A quadcopter's landing leg folds up sideways on a hinge, and this piece is the top of the leg. With the hinge axis as datum and the leg pointing down: the hinge is an M3 bolt through a fork with a 10 mm gap; faces inside the fork, 6.5 mm from the axis, stop the leg when it is down and again after 69° of swing, one on each side. The leg is a tube, 16 mm outside and 14 mm inside, whose end lies 12 mm below the axis. It has a cross hole for an M2.5 bolt 6 mm from that end, at right angles to the hinge. In a 3 g landing on both feet of one side, the hinge carries 190 N, of which 73 N acts across the leg. It works outdoors, and 200 are made each year.

The piece has to turn a round tube into a flat hinge tongue within 12 mm. I print it in PA12 powder, which forms the inside plug and outer sleeve together.

The tongue is 9.6 mm thick, so it has 0.4 mm of play in the fork. Its flanks stand 6.5 mm from the axis, where they meet the stops, and its rounded end is 0.3 mm smaller to swing clear. At the tongue's foot, 73 N × 12 mm over a 13 × 9.6 mm section gives 3 MPa. The bolt bears at 190 / (3 × 9.6) = 7 MPa.

A 20 mm sleeve covers the first 13 mm of tube. Inside it a plug 13.7 mm across runs 22 mm down the bore, which gives a long glue joint and solid material under the cross bolt. Spot faces 19 mm apart seat the bolt's head and nut.

CAD program (FreeCAD, mm):

```python
"""Leg socket."""

import FreeCAD as App
import Part
from FreeCAD import Vector

M25_CLEAR = 2.7
SOCKET_PLAY = 0.3  # of a tube or pin in a printed socket
PLUG_L = 22
TUBE_D, TUBE_WALL = 16, 1
ROOT_D = 20
TONGUE_W = 9.6
TONGUE_HALF = 6.5
LEG_SOCKET_END, LEG_SOCKET_BOLT = 25, 18
STRUT_START = 12
SIDES = (1, -1)


def boss(d, a, b):
    """A cylinder from point a to point b."""
    way = Vector(*b) - Vector(*a)
    return Part.makeCylinder(d / 2, way.Length, Vector(*a), way)


def bore(shape, d, a, b, lead=0.0):
    """A hole from its mouth a to b, with a lead-in chamfer."""
    shape = shape.cut(boss(d, a, b))
    if lead:
        way = Vector(*b) - Vector(*a)
        shape = shape.cut(Part.makeCone(d / 2 + lead, d / 2, lead, Vector(*a), way))
    return shape


def turned(profile):
    """Revolves an outline (r, z) that rises along z."""
    points = [(0, profile[0][1]), *profile, (0, profile[-1][1])]
    half = Part.makePolygon([Vector(r, 0, z) for r, z in points + points[:1]])
    return Part.Face(half).revolve(Vector(0, 0, 0), Vector(0, 0, 1), 360)


def tube_plug(z):
    """A plug that is glued into a strut's end, down from its socket's floor at z."""
    r = TUBE_D / 2 - TUBE_WALL - SOCKET_PLAY / 2
    return turned([(r - 0.8, z - PLUG_L), (r, z - PLUG_L + 0.8), (r, z)])


def make_tongue():
    y = -TONGUE_W / 2
    r = TONGUE_HALF - 0.3
    top = Part.Arc(Vector(r, y, 0), Vector(0, y, r), Vector(-r, y, 0)).toShape()
    sides = Part.makePolygon([
        Vector(-r, y, 0),
        Vector(-TONGUE_HALF, y, -3),
        Vector(-TONGUE_HALF, y, -STRUT_START),
        Vector(TONGUE_HALF, y, -STRUT_START),
        Vector(TONGUE_HALF, y, -3),
        Vector(r, y, 0),
    ])
    return Part.Face(Part.Wire([top] + sides.Edges)).extrude(Vector(0, TONGUE_W, 0))


def make_leg_socket():
    socket = turned([(ROOT_D / 2 - 0.5, -LEG_SOCKET_END), (ROOT_D / 2, 0.5 - LEG_SOCKET_END), (ROOT_D / 2, -STRUT_START), (8, 2 - STRUT_START)])
    socket = socket.fuse(make_tongue()).removeSplitter()
    socket = bore(socket, 3 + SOCKET_PLAY, (0, -TONGUE_W, 0), (0, TONGUE_W, 0))
    socket = bore(socket, TUBE_D + SOCKET_PLAY, (0, 0, -LEG_SOCKET_END), (0, 0, -STRUT_START), 0.5)
    socket = socket.fuse(tube_plug(-STRUT_START)).removeSplitter()
    socket = bore(socket, M25_CLEAR, (-ROOT_D, 0, -LEG_SOCKET_BOLT), (ROOT_D, 0, -LEG_SOCKET_BOLT))
    for s in SIDES:
        socket = bore(socket, 6.2, (s * ROOT_D, 0, -LEG_SOCKET_BOLT), (s * (ROOT_D / 2 - 0.5), 0, -LEG_SOCKET_BOLT))
    return socket.removeSplitter()


result = make_leg_socket()
Part.show(result)
```
